On top of an underfloor rover a sensor turret turns at 6 rpm, and its right-hand lamp needs a flush cover that lets light out ahead and to the side. Take x rearward from the turret's axis, y to the right and z up from the ground: the hood is a round wall that tapers from R78.5 at z = 185 to R76.5 at z = 241, cut in front by a flat slope from (x -68.5, z 203) to (-49, 243). The cover is glued into a recess in the hood, 2.5 mm deep, which starts at y = 37, spans z = 217 to 236 and ends at the rear on a slant from (x -23, z 217) to (-13, 236). Behind it the LED board, 28 mm wide, 10 mm high and 1.6 mm thick, faces forward, with its back at (-25, 54, 226); drifting foam and dust settle on the hood, and 40 covers a year are wanted.

Where the flat slope meets the tapered wall, the hood has an edge at about y = 51, right in front of the board. The lens therefore takes in both faces, from y = 37.2 on the slope round to the side. Such a compound shape suits printing in translucent resin, with no mould to pay for.

Its outer face continues the hood's surfaces, so nothing stands out to catch foam as the turret turns. The wall is 2.5 mm thick, as deep as the recess, and its edges stay 0.2 mm clear of the recess's.

The height from z = 217.2 to 235.8 leaves more than 3 mm above and below the board, which spans 221 to 231. At the rear the edge slants from about x = -23 to -13. It thus ends behind the board's face at x = -26.6, and light can leave to the side as well.

CAD program (build123d, mm):

```python
"""Turret right lens."""

from collections import namedtuple
from functools import cache
from math import radians, sin
from build123d import *

NOSE_X, TAIL_X, SIDE_Y, BELLY_Z, DECK_Z = -229, 271, 100, 94, 172
SEAM_X = 172
SEAM = 0.2
LENS_T = 2.5
INNER_Y = 80
MILL_R = 5.5
PIVOT_X, ARM_L, ARM_ANGLE, TYRE_R = 196, 90, 41, 72.5
PIVOT_Z = TYRE_R + ARM_L * sin(radians(ARM_ANGLE))
TONGUE_R = 28
TURRET_R = 78.5
TURRET_FLAT = 68.5
BAND_Z = (179, 185)
HOOD_TOP = 251
HOOD_EAVE = 241
HOOD_TAPER = 2
HOOD_CHAMFER = 7
FOREHEAD = [(-TURRET_FLAT, 203), (-49, 243), (-39, HOOD_TOP)]
FRONT_LAMP, REAR_LAMP, TURRET_LAMP = (-192, 65, 160), (243, 81, 162), (-25, 54, 226)  # seats of the right-hand boards
NX = (-1, 0, 0)
PY = (0, 1, 0)
CUT, KEEP = Mode.SUBTRACT, Mode.INTERSECT
BOTH = (-1, 1)


def block(xs, ys, zs, mode=Mode.ADD):
    with Locations((min(xs), min(ys), min(zs))):
        Box(abs(xs[1] - xs[0]), abs(ys[1] - ys[0]), abs(zs[1] - zs[0]), align=Align.MIN, mode=mode)


def across(sketch, y0, y1, mode=Mode.ADD):
    """A side view (x, z), extruded from y0 to y1."""
    extrude(Plane.XZ.offset(-min(y0, y1)) * sketch, abs(y1 - y0), dir=PY, mode=mode)


def outline(points):
    """A closed figure; a third number rounds that corner."""
    if sum(a[0] * b[1] - b[0] * a[1] for a, b in zip(points, [*points[1:], points[0]])) < 0:
        points = points[::-1]
    with BuildSketch() as figure:
        Polygon(*[p[:2] for p in points], align=None)
        for p in points:
            if len(p) == 3:
                fillet(figure.vertices().sort_by_distance((*p[:2], 0))[0], p[2])
    return figure.sketch


def shrunk(points, by):
    """A figure, given anticlockwise, with every side moved inward."""
    moved = []
    for before, p, after in zip([points[-1], *points], points, [*points[1:], points[0]]):
        u, v = (Vector(before[:2]) - Vector(p[:2])).normalized(), (Vector(after[:2]) - Vector(p[:2])).normalized()
        corner = Vector(p[:2]) + (u + v) * (by / v.cross(u).Z)
        moved.append((corner.X, corner.Y, *(r - by for r in p[2:])))
    return outline(moved)


def turned(profile, mode=Mode.ADD):
    """A half section (r, z), revolved about z."""
    revolve(Plane.XZ * outline(profile), Axis.Z, mode=mode)


def plate_zone(gap=0):
    """Side view (x, z) of the plates on the rover's sides. Only the front lamp's lens is cut clear of them; this lens doesn't use it."""
    end, top = PIVOT_X + TONGUE_R + gap, PIVOT_Z + TONGUE_R
    half = [(end, BELLY_Z - 5), (end, top, TONGUE_R), (SEAM_X + gap, top, MILL_R), (SEAM_X + gap, DECK_Z + 5)]
    return outline(half + [(-p[0], *p[1:]) for p in half[::-1]])


Lamp = namedtuple("Lamp", "view inboard pocket seat faces")
LAMPS = {
    "front": Lamp([(NOSE_X - 5, 152.5), (-194, 152.5), (-187, DECK_Z + 3), (NOSE_X - 5, DECK_Z + 3)], 49, ((NOSE_X - 5, FRONT_LAMP[0]), (154, DECK_Z + 3)), FRONT_LAMP, NX),
    "rear": Lamp([(221, 155, 2.5), (TAIL_X + 5, 155), (TAIL_X + 5, 170), (229, 170)], 79.5, ((228, TAIL_X + 5), (156.5, 167.5)), REAR_LAMP, PY),
    "turret": Lamp([(-80, 217), (-23, 217, 2), (-13, 236, 2), (-80, 236)], 37, ((-80, TURRET_LAMP[0]), (218.5, 234.5)), TURRET_LAMP, NX),
}


def lens_body(name, s, skin, gap=0):
    lamp = LAMPS[name]
    with BuildPart() as part:
        across(shrunk(lamp.view, gap), s * (lamp.inboard + gap), s * (SIDE_Y + 5))
        add(skin(LENS_T), mode=CUT)
        if name == "rear":
            block((SEAM_X, TAIL_X - LENS_T), (0, s * (93.5 + gap)), (BELLY_Z, DECK_Z), CUT)
    return part.part


def clear_of_side_plates():
    for s in BOTH:
        across(plate_zone(SEAM), s * (INNER_Y - SEAM), s * (SIDE_Y + 1), CUT)


@cache
def hood(inset=0):
    """The turret's skin, or what lies this far inside it."""
    eave_r, low = TURRET_R - HOOD_TAPER - inset, BAND_Z[1] - 10
    foot_r = TURRET_R - inset + HOOD_TAPER * 10 / (HOOD_EAVE - BAND_Z[1])
    chin, brow, crown = FOREHEAD
    side = [(TURRET_FLAT, low), (TURRET_FLAT, HOOD_EAVE, 6), (TURRET_FLAT - 2 * HOOD_CHAMFER, 2 * HOOD_TOP - HOOD_EAVE),
            (2 * crown[0] - brow[0], 2 * crown[1] - brow[1]), (*brow, 12), (*chin, 30), (-TURRET_FLAT, low)]
    with BuildPart() as part:
        turned([(0, low), (foot_r, low), (eave_r, HOOD_EAVE - inset / 3, 8 - inset), (eave_r - HOOD_CHAMFER + inset / 2, HOOD_TOP - inset, 8 - inset), (0, HOOD_TOP - inset)])
        across(shrunk(side, inset), -SIDE_Y, SIDE_Y, KEEP)
    return part.part


name = "turret"
skin = hood

with BuildPart() as part:
    add(lens_body(name, 1, skin, SEAM))
    add(skin(), mode=KEEP)
    if name == "front":
        clear_of_side_plates()

result = part.part
```
